Datum: floor under the body's centre; front is -y, z up, mm.

- Job: carries a mini robot's body, two motors and front roller, and meets obstacles before its eyes, which reach y -37.
- Body: flat underside at z 11.8. It has holes 2.7 across, 3 deep, at (17.5, -17) and (-17.5, 8.5), and pilots for 2.2 x 8 screws at (-17.5, -17) and (17.5, 8.5). Holes 2.4 across, 1.2 deep, at (±11.6, 14.5) take the tips of the motors' 2.2 x 8 clamp screws, and a notch 4.8 wide, 1.2 deep, from y -22 forward clears the roller's top. Motor leads enter it around (0, -12).
- Motors: 6 across, 17 long, outer faces at x ±23, axis y 20.5, z 6.25. The outer 5 mm is a gear head and must not be squeezed. Leads with 4.25 x 3.2 plugs leave the inner ends. A screwdriver must free each motor.
- Tyres: 12.5 across, from x ±23.6 outward.
- Roller: 13 x 4, on a 2 x 12 pin at y -26.5, z 6.5.
- Loads: 11 N on the front's middle; 22 N up at the roller and 14 N at each tyre; 4.5 mN m from each motor.
- Crumbs of 1 mm must pass beneath.
- 30 a year.

The front must spring back from a knock and the motor seats must flex to grip, so I choose PA12. Powder printing also allows pods below and pegs above a flat deck without support.

The deck is 2.4 mm thick. Its front loop is a 2.4 mm square bar at y -39, 2 mm ahead of the eyes. Working as a portal frame, it sees about 30 MPa at 11 N.

Each motor slides into a 6.2 mm bore against a shoulder, whose 3.6 x 5 slot passes the plug. A 9.6 mm wide jaw, cut free at both ends, closes on the can only, drawn up by one screw from below. The pods stay 1.75 mm off the floor.

The roller runs in a 4.8 mm slot between two 3.6 mm lugs, and a rib behind it spreads its load. A 28 x 26 window lets the leads rise, and a 2 mm bar between the pods keeps them off the floor. Two 2.4 mm pegs locate the body.

The part in CadQuery (millimetres):

```python
"""Underframe. Stands in the robot's own coordinates: a flat deck with the bumper loop, the roller's fork and two clamping motor pods below it."""

import cadquery as cq

CUBE = 60
CUBE_Z = 13  # above the floor
HALF = CUBE / 2
PLINTH_H = 1.2
PANEL_PROUD = 3
LEAD_IN = 0.4
EYE_BACK = 0.6
DOME_RIM = 0.8
DOME_RISE = 2.6
FRAME_TOP = CUBE_Z - PLINTH_H
FRAME_T = 2.4
FRAME_UNDER = FRAME_TOP - FRAME_T
FRAME_W = 46
EYE_FRONT = -(HALF + PANEL_PROUD + EYE_BACK + DOME_RIM + DOME_RISE)
LOOP_LEAD = 2
FRAME_FRONT, FRAME_REAR = EYE_FRONT - LOOP_LEAD, 25
LOOP_BAR, LOOP_R = 2.4, 7
DECK_FRONT = -22
WINDOW_Y, WINDOW_W, WINDOW_L, WINDOW_R = -3, 28, 26, 4
RIB_T, RIB_H = 3.4, 1.6  # under the deck, between the roller and the window
FORK_W, FORK_FRONT, FORK_BLEND = 12, -29.4, 5
LUG_R = 2.7
POD_END = 1.4  # the shoulder behind the motor
POD_SLOT_W, POD_SLOT_H = 3.6, 5  # passes the motor's plug
JAW_X, JAW_W, JAW_CUT = 11.6, 9.6, 0.8  # the part of each pod that a screw draws shut on the motor's can
CLAMP_Y, CLAMP_Z, CLAMP_LUG, CLAMP_SLIT = 14.5, 3.5, 2, 1.2  # half of the slit takes up the seat's play, the rest squeezes
KEEPER_D, KEEPER_Y, KEEPER_Z = 2, 17.5, 4.7  # the bar that keeps the motor leads off the floor
PIN_HOLE = 2.2
PEG_D = 2.4
PEG_H = 2.4
BOSS_D = 5.2
TYRE_D = 12.5
AXLE_Y, AXLE_Z = 20.5, TYRE_D / 2
POD_R, POD_BLEND = FRAME_REAR - AXLE_Y, FRAME_UNDER - AXLE_Z
ROLLER_D = 13
ROLLER_W = 4
ROLLER_Y, ROLLER_Z = -26.5, ROLLER_D / 2
ROLLER_PLAY = 0.4
ROLLER_SLOT = ROLLER_W + 2 * ROLLER_PLAY
MOTOR_L = 12
HEAD_L = 5
MOTOR_SEAT = 6.2  # a sliding fit for the 6 mm can and head
MOTOR_X = FRAME_W / 2  # the head's front face
POD_L = HEAD_L + MOTOR_L + POD_END
CELL_MID = 8.5
SCREW_HOLE = 2.4
SCREW_PILOT = 1.8
FIXING_X, FIXING_FRONT = 17.5, -17
PEGS = ((FIXING_X, FIXING_FRONT), (-FIXING_X, CELL_MID))
FRAME_SCREWS = [(-x, y) for x, y in PEGS]
SIDES = (1, -1)

inner, clamp_reach = FRAME_W - 2 * LOOP_BAR, AXLE_Y - CLAMP_Y + BOSS_D / 2

deck = (
    cq.Workplane("XY", origin=(0, FRAME_FRONT, FRAME_UNDER))
    .box(FRAME_W, FRAME_REAR - FRAME_FRONT, FRAME_T, centered=(True, False, False))
    .edges("|Z and <Y")
    .fillet(LOOP_R)
)
opening = (
    cq.Workplane("XY", origin=(0, 0, FRAME_UNDER))
    .polyline([
        (-inner / 2, FRAME_FRONT + LOOP_BAR),
        (inner / 2, FRAME_FRONT + LOOP_BAR),
        (inner / 2, DECK_FRONT),
        (FORK_W / 2, DECK_FRONT),
        (FORK_W / 2, FORK_FRONT),
        (-FORK_W / 2, FORK_FRONT),
        (-FORK_W / 2, DECK_FRONT),
        (-inner / 2, DECK_FRONT),
    ])
    .close()
    .extrude(FRAME_T)
    .edges("|Z and <Y")
    .fillet(LOOP_R - LOOP_BAR)
    .edges("|Z")
    .edges(cq.selectors.BoxSelector(
        (-FORK_W / 2 - 1, DECK_FRONT - 1, FRAME_UNDER),
        (FORK_W / 2 + 1, DECK_FRONT + 1, FRAME_TOP),
    ))
    .fillet(FORK_BLEND)
)
window = (
    cq.Workplane("XY", origin=(0, WINDOW_Y, FRAME_UNDER))
    .box(WINDOW_W, WINDOW_L, FRAME_T, centered=(True, True, False))
    .edges("|Z")
    .fillet(WINDOW_R)
)
frame = deck.cut(opening).cut(window)

# A rib spreads the roller's load
rib = (
    cq.Workplane("XZ")
    .workplane(offset=WINDOW_L / 2 - WINDOW_Y)
    .polyline([
        (-WINDOW_W / 2, FRAME_UNDER),
        (-FORK_W / 2, FRAME_UNDER - RIB_H),
        (FORK_W / 2, FRAME_UNDER - RIB_H),
        (WINDOW_W / 2, FRAME_UNDER),
    ])
    .close()
    .extrude(RIB_T)
)

# Lugs, and the roller's slot between them
lugs = (
    cq.Workplane("YZ")
    .moveTo(FORK_FRONT, FRAME_UNDER)
    .lineTo(ROLLER_Y - LUG_R, ROLLER_Z)
    .threePointArc((ROLLER_Y, ROLLER_Z - LUG_R), (ROLLER_Y + LUG_R, ROLLER_Z))
    .lineTo(DECK_FRONT, FRAME_UNDER)
    .close()
    .extrude(FORK_W / 2, both=True)
)
roller_slot = cq.Workplane("XY", origin=(0, ROLLER_Y, 0)).box(
    ROLLER_SLOT, ROLLER_D + ROLLER_PLAY, FRAME_TOP, centered=(True, True, False)
)
frame = (
    frame.union(rib)
    .union(lugs)
    .cut(roller_slot)
    .copyWorkplane(cq.Workplane("YZ", origin=(FORK_W / 2, 0, 0)))
    .pushPoints([(ROLLER_Y, ROLLER_Z)])
    .cskHole(PIN_HOLE, PIN_HOLE + 0.6, 90, depth=FORK_W)
)

# Motor pods
for side in SIDES:
    pod = (
        cq.Workplane("YZ", origin=(side * MOTOR_X, 0, 0))
        .moveTo(AXLE_Y - POD_R - POD_BLEND, FRAME_UNDER)
        .lineTo(FRAME_REAR, FRAME_UNDER)
        .lineTo(FRAME_REAR, AXLE_Z)
        .threePointArc((AXLE_Y, AXLE_Z - POD_R), (AXLE_Y - POD_R, AXLE_Z))
        .tangentArcPoint((AXLE_Y - POD_R - POD_BLEND, FRAME_UNDER), relative=False)
        .close()
        .extrude(-side * POD_L)
    )
    # The clamp: a lug in front of the pod, slit across, and two cuts that leave the jaw hanging on the rear wall
    lug = (
        cq.Workplane("XY", origin=(side * JAW_X, AXLE_Y - clamp_reach, CLAMP_Z))
        .box(JAW_W, clamp_reach, FRAME_UNDER - CLAMP_Z, centered=(True, False, False))
        .edges("|Z and <Y")
        .fillet(BOSS_D / 2)
    )
    slit = cq.Workplane("XY", origin=(side * JAW_X, AXLE_Y - clamp_reach, CLAMP_Z + CLAMP_LUG)).box(
        JAW_W, clamp_reach, CLAMP_SLIT, centered=(True, False, False)
    )
    jaw_cuts = (
        cq.Workplane("XY", origin=(side * JAW_X, AXLE_Y, 0))
        .rarray(JAW_W + JAW_CUT, 1, 2, 1)
        .rect(JAW_CUT, 2 * clamp_reach)
        .extrude(CLAMP_Z + CLAMP_LUG + CLAMP_SLIT)
    )
    clamp_screw = cq.Workplane("XY", origin=(side * JAW_X, CLAMP_Y, CLAMP_Z))
    plug_slot = cq.Workplane("XY", origin=(side * (MOTOR_X - POD_L / 2), AXLE_Y, AXLE_Z)).box(
        POD_L, POD_SLOT_W, POD_SLOT_H
    )
    head_face = cq.Plane(origin=(side * MOTOR_X, AXLE_Y, AXLE_Z), xDir=(0, 1, 0), normal=(side, 0, 0))
    frame = (
        frame.union(pod)
        .union(lug)
        .cut(slit)
        .cut(jaw_cuts)
        .cut(clamp_screw.circle(SCREW_HOLE / 2).extrude(CLAMP_LUG))
        .cut(clamp_screw.circle(SCREW_PILOT / 2).extrude(FRAME_TOP))
        .copyWorkplane(cq.Workplane(head_face))
        .pushPoints([(0, 0)])
        .cskHole(MOTOR_SEAT, MOTOR_SEAT + 0.6, 90, depth=HEAD_L + MOTOR_L)
        .cut(plug_slot)
    )

keeper = (
    cq.Workplane("YZ")
    .center(KEEPER_Y, KEEPER_Z)
    .circle(KEEPER_D / 2)
    .extrude(FRAME_W / 2 - POD_L, both=True)
)

# Two pegs locate the base and two screws hold it
pegs = (
    cq.Workplane("XY", origin=(0, 0, FRAME_TOP))
    .pushPoints(PEGS)
    .circle(PEG_D / 2)
    .extrude(PEG_H)
    .faces(">Z")
    .edges()
    .chamfer(LEAD_IN)
)
frame = (
    frame.union(keeper)
    .union(pegs)
    .copyWorkplane(cq.Workplane("XY", origin=(0, 0, FRAME_TOP)))
    .pushPoints(FRAME_SCREWS)
    .hole(SCREW_HOLE, FRAME_T)
)

result = frame
```
